An upright shaft joins a water-turbine runner to the coupling above it. Heights are from the underside of the thrust bearings.

- Runner: 28 mm bore, −186 to −110 mm; key 8 × 7 × 56 centred at −147 mm. An M20 nut holds it from below, and a spinner takes 20 mm more of that thread.
- Face seal and slinger for a 35 mm shaft: −110 to −62 mm.
- Two 40 mm lip seals: −60 to −46 mm.
- Guide bearing, 40 mm bore: −35 to −20 mm.
- Thrust pair, 40 mm bore: 0 to +36 mm, with an M40 × 1.5 locknut above.
- Lip seal, 38 mm: +53 to +60 mm.
- Coupling half, 35 mm bore: +65 to +130 mm; key 10 × 8 × 50 centred at +97 mm.
- Torque is 130 N m stalled, thrust 3.2 kN downward.
- Speed is 1,500 r/min, or 3,750 running away.
- The lower end stands in river water.
- 100 a year.

Everything is threaded onto this shaft from one end or the other, so its thickest part is a 48 mm collar between the two bearing positions. The seats get smaller toward both ends. The guide bearing stops against the collar's underside and is kept there by a circlip. The thrust pair is clamped between the collar's top and the locknut, whose thread passes the 3.2 kN down into the bearings.

The runner seat is the weakest driven section. Beside its keyway 24 mm of depth is left, and as a 24 mm round that sees 16 × 130,000 / (π × 24³) = 48 MPa. The thrust also hangs on the thread relief below, 16.4 mm across: 3,200 / 211 = 15 MPa, before the nut's tightening.

The lower end is wet and lip seals rub on the shaft, so I use 420 stainless, bought quenched and tempered. It's turned and keyed, then the bearing seats and seal lands are ground. Bar in that state has only about 25 HRC, and where a lip seal rubs the shaft needs 45, or it wears a groove and leaks. So before grinding, the lands at −60 to −46 mm and +53 to +60 mm are induction-hardened to at least 45 HRC, still 1 mm deep after grinding. The hardening may run out over 2 mm past each end, which keeps it off the circlip groove, the locknut's thread and the coupling's keyway. The bearing seats are 0.012 mm over 40 mm, to grip the inner rings.

The part in CadQuery (millimetres):

```python
"""Turbine shaft, upright, with its lower end at Z = 0 and the underside of the thrust bearings at Z = 227.
The heights in the constants and steps are from the floor, 123 below the shaft."""

import math
import cadquery as cq

BEARING_GRIP = 0.012  # k5 seats
HUB_PLAY = 0.02  # off the shaft under a keyed hub
CIRCLIP_GROOVE, CENTRE_HOLE = 1.85, (3.15, 6.7, 7)  # DIN 471; DIN 332 A: pilot, mouth, depth
GUIDE_BEARING, GUIDE_BEARING_Z = (40, 68, 15), 315  # 6008: bore, outside, width
THRUST_BEARING, THRUST_BEARING_Z = (40, 80, 18), 350  # 7208 B, a pair back to back
LOCKNUT_Z = THRUST_BEARING_Z + 2 * THRUST_BEARING[2]
LOCKNUT_THREAD = 11
LOCKNUT_RELIEF = (37.7, 3)
SLINGER_Z = 285
SLINGER_T = 3
SHAFT_Z, SHAFT_TOP, SEAL_SHAFT_D, COLLAR_D, LIP_SHAFT_D, TURBINE_CLIP_D = 123, 478, 35, 48, 38, 37.5
RUNNER_Z = 164
RUNNER_TOP = 240
RUNNER_BORE = 28
RUNNER_THREAD, RUNNER_RELIEF = 20, (16.4, 5)
RUNNER_KEY = (8, 7, 56, 4)
COUPLING_KEY = (10, 8, 50, 5)
RUNNER_KEY_Z = 203
COUPLING_KEY_Z = 447
COUPLING_Z = 415
COUPLING_BORE = 35


def revolved(points):
    """A solid turned about Z from corners (radius, height)."""
    return cq.Workplane("XZ").polyline(points).close().revolve(360, (0, 0, 0), (0, 1, 0))


def shaft_section(base, steps):
    """Steps (diameter, top, lead-in) from the lower end upward. Each lead-in points away from the collar, the thickest step."""
    points, z, collar = [(0, 0)], 0, steps.index(max(steps))
    for k, (d, top, lead) in enumerate(steps):
        r, top = d / 2, top - base
        points += [(r - lead, z), (r, z + lead)] if lead and k <= collar else [(r, z)]
        points += [(r, top - lead), (r - lead, top)] if lead and k >= collar else [(r, top)]
        z = top
    points.append((0, z))
    # a lead-in as deep as its shoulder ends on the next step's corner
    return [point for point, after in zip(points, points[1:] + points[:1]) if point != after]


def centre_hole():
    pilot, mouth, depth = CENTRE_HOLE
    return revolved([
        (0, 0),
        (mouth / 2, 0),
        (pilot / 2, (pilot - mouth) / 2 / math.tan(math.radians(30))),
        (pilot / 2, -depth),
        (0, -depth - 0.3 * pilot),
    ])


def keyseat(key, d, z):
    width, height, length, depth = key
    return cq.Workplane("YZ", origin=(d / 2 - depth, 0, z)).slot2D(length, width, 90).extrude(height)


TURBINE_SEAT_D = THRUST_BEARING[0] + BEARING_GRIP
TURBINE_STEPS = {
    "runner thread": (RUNNER_THREAD, RUNNER_Z - 2, 1.6),
    "runner relief": (RUNNER_RELIEF[0], RUNNER_Z - 2 + RUNNER_RELIEF[1], 0),
    "runner seat": (RUNNER_BORE - HUB_PLAY, RUNNER_TOP, 1),
    "seal land": (SEAL_SHAFT_D, SLINGER_Z + SLINGER_T, 1),
    "guide seat": (TURBINE_SEAT_D, GUIDE_BEARING_Z + GUIDE_BEARING[2], 1),  # induction-hardened to 45 HRC or more from 290 to 304, under two lip seals
    "collar": (COLLAR_D, THRUST_BEARING_Z, 0.5),
    "thrust seat": (TURBINE_SEAT_D, LOCKNUT_Z - LOCKNUT_RELIEF[1], 0),
    "locknut relief": (LOCKNUT_RELIEF[0], LOCKNUT_Z, 0),
    "locknut thread": (THRUST_BEARING[0], LOCKNUT_Z + LOCKNUT_THREAD, 1),
    "lip land": (LIP_SHAFT_D, COUPLING_Z, 0.5),  # likewise from 403 to 410
    "coupling seat": (COUPLING_BORE - HUB_PLAY, SHAFT_TOP, 1)}

circlip_groove = (
    cq.Workplane("XY", origin=(0, 0, GUIDE_BEARING_Z - SHAFT_Z))
    .circle(COLLAR_D / 2)
    .circle(TURBINE_CLIP_D / 2)
    .extrude(-CIRCLIP_GROOVE)
)

result = (
    revolved(shaft_section(SHAFT_Z, list(TURBINE_STEPS.values())))
    .cut(circlip_groove)
    .cut(keyseat(RUNNER_KEY, RUNNER_BORE, RUNNER_KEY_Z - SHAFT_Z))
    .cut(keyseat(COUPLING_KEY, COUPLING_BORE, COUPLING_KEY_Z - SHAFT_Z))
    .cut(centre_hole().rotate((0, 0, 0), (1, 0, 0), 180))
    .cut(centre_hole().translate((0, 0, SHAFT_TOP - SHAFT_Z)))
)
```
